Two soft PVC hoses, 4.8 mm outside, climb a model arm beside a 10 mL syringe barrel. Design the piece that guides them there.

- Barrel: polypropylene, 16 mm outside. It has a wide flange at one end and a cap at the other, and your part must come off with both in place.
- A flat wooden strip runs along one side of the barrel, 2 mm off its surface. Your part must pass through that gap.
- Hoses: side by side and parallel to the barrel, on a side free of the strip. They are already filled and connected, so they can't be threaded through.
- The hoses must slide lengthwise as the arm moves, and must not fall out.

The only load is the hoses' own spring, a newton or so. The part must grip without tools or glue and come off again. Two to an arm make 10,000 a year.

Everything here has to go on from the side, so the part is two open rings back to back, and it must flex. Polypropylene bends without cracking, and 10,000 a year justifies a small mould.

The larger ring is a C of 15.6 mm bore, 0.4 mm under the barrel, so it grips. Its mouth is 12.5 mm wide with flared ends, and springs open over the 16 mm barrel. The wall is about 1.3 mm, which leaves some 0.6 mm to the wooden strip.

The smaller ring is a sleeve of 10 mm bore, 18 mm long. Two hoses side by side take 9.6 mm, so they can slide. Its slit is 3.2 mm: a soft hose is squeezed in and doesn't come out by itself. A raised band stiffens its middle.

Both bores run the same way. The mould parts at mid length and pulls straight along them, with 1 degree of draft each way and no side cores.

The part in CadQuery (millimetres):

```python
"""Barrel clip. A springy C that is clipped on the syringe's barrel from the side; the barrel's axis is x."""

import math
import cadquery as cq

LARGE_OUTSIDE = 16
SKIN = 1.25
DRAFT = 1
SLEEVE_BORE, SLEEVE_L, BAND_L = 10, 18, 12  # two tubes lie side by side in a sleeve
SLEEVE_SLIT = 3.2  # a filled tube is pressed in through it
SLEEVE_OFFSET = LARGE_OUTSIDE / 2 + 1.8 + SLEEVE_BORE / 2
CLIP_PINCH, CLIP_MOUTH = 0.4, 12.5  # a barrel clip is moulded so much under size, and open so wide


def turned(*profile):
    """Revolves corners (x, radius) about the x axis."""
    return cq.Workplane("XY").polyline(profile).close().revolve(360, (0, 0, 0), (1, 0, 0))


LEAN = math.tan(math.radians(DRAFT))


def sleeve(at, turn):
    """A tube sleeve along x with a raised band, drafted from its middle; its slit looks along y, turned about x."""
    bore, outer = SLEEVE_BORE / 2, SLEEVE_BORE / 2 + SKIN
    half = [(BAND_L / 2, outer + 0.5), (BAND_L / 2, outer), (SLEEVE_L / 2, outer - 0.1), (SLEEVE_L / 2, bore + LEAN * SLEEVE_L / 2)]
    profile = [(0, outer + 0.5 + LEAN * BAND_L / 2), *half, (0, bore), *[(-x, r) for x, r in reversed(half)]]
    slit = (
        cq.Workplane("YZ")
        .center((1 + SLEEVE_BORE) / 2, 0)
        .rect(SLEEVE_BORE - 1, SLEEVE_SLIT)
        .extrude(SLEEVE_L / 2 + 1, both=True, taper=-DRAFT)
    )
    return turned(*profile).cut(slit).rotate((0, 0, 0), (1, 0, 0), turn).translate(at)


end, inner = BAND_L / 2 - 0.5, (LARGE_OUTSIDE - CLIP_PINCH) / 2
half = [(end, inner + SKIN), (end, inner + LEAN * end)]
clip = turned((0, inner + SKIN + LEAN * end), *half, (0, inner), *[(-x, r) for x, r in reversed(half)])
mouth = (
    cq.Workplane("YZ")
    .polyline([(-CLIP_MOUTH / 2, 0), (-CLIP_MOUTH / 2, -5.5), (-10, -12), (10, -12), (CLIP_MOUTH / 2, -5.5), (CLIP_MOUTH / 2, 0)])
    .close()
    .extrude(end + 1, both=True, taper=-DRAFT)
)

result = clip.cut(mouth).union(sleeve((0, 0, SLEEVE_OFFSET), 180))
```
